Between two spheres of a deep-sea lander lies a solid plastic rod that carries a radio signal. It needs a support on the deck to be clamped against.

Datum: deck top, midway between the spheres; x across.

- Rod: 60 in diameter, lying along y, axis 52 above the deck.
- Deck: aluminium, 3 thick, with 6.6 mm holes at x = ±85 for M6 x 16 screws from below.
- Clamp over the rod: feet 7 thick, held 0.3 clear of the support by the rod, with M6 x 20 screws from above at x = ±49.
- Room along y: 33 between two plastic flanges at the middle, more further out.
- Constant sea water, stainless screws, 800 bar. The clamp is undone whenever a sphere comes off.
- Six a year.

The rod's underside is 52 − 30 = 22 above the deck, so a plain bar 22 high does the job. I saw it from acetal: it doesn't corrode, hardly swells, and takes threads that can be used again and again. A metal block would add a galvanic pair at every screw.

It is 28 wide, 2.5 clear of each flange, and 204 long, which leaves 14 mm of material beyond the outer holes. The long edges are rounded to 3.

All four holes are M6 and 15 deep. From below, a screw enters 16 − 3 = 13; from above, 20 − 7.3 = 12.7. Both are over two diameters, right for plastic, and neither bottoms. Two such holes in line would meet in 22 mm of height, but the pairs are 36 mm apart along the bar. The top stays flat, since the clamp centres the rod.

The model, in CadQuery:

```python
"""Link base."""

import cadquery as cq

RAIL_Z = 212
RAIL_H = 55
DECK_T = 3
DECK_Z = RAIL_Z + RAIL_H + DECK_T
HAT_T = 4
EQUATOR_Z = DECK_Z + HAT_T
LINK_RISE = 48
LINK_D = 60
LINK_Z = EQUATOR_Z + LINK_RISE
LINK_BASE, LINK_BASE_SCREW, LINK_BASE_TAP = (204, 28, LINK_Z - LINK_D / 2 - DECK_Z), 85, 15
LINK_BASE_EDGE = 3
SADDLE_SCREW = 49

length, width, height = LINK_BASE
result = (
    cq.Workplane("XY")
    .box(length, width, height, centered=(True, True, False))
    .edges("|X")
    .fillet(LINK_BASE_EDGE)
    .faces("<Z")
    .workplane(origin=(0, 0, 0))
    .pushPoints([(-LINK_BASE_SCREW, 0), (LINK_BASE_SCREW, 0)])
    .hole(6, LINK_BASE_TAP)
    .faces(">Z")
    .workplane(origin=(0, 0, height))
    .pushPoints([(-SADDLE_SCREW, 0), (SADDLE_SCREW, 0)])
    .hole(6, LINK_BASE_TAP)
)
```
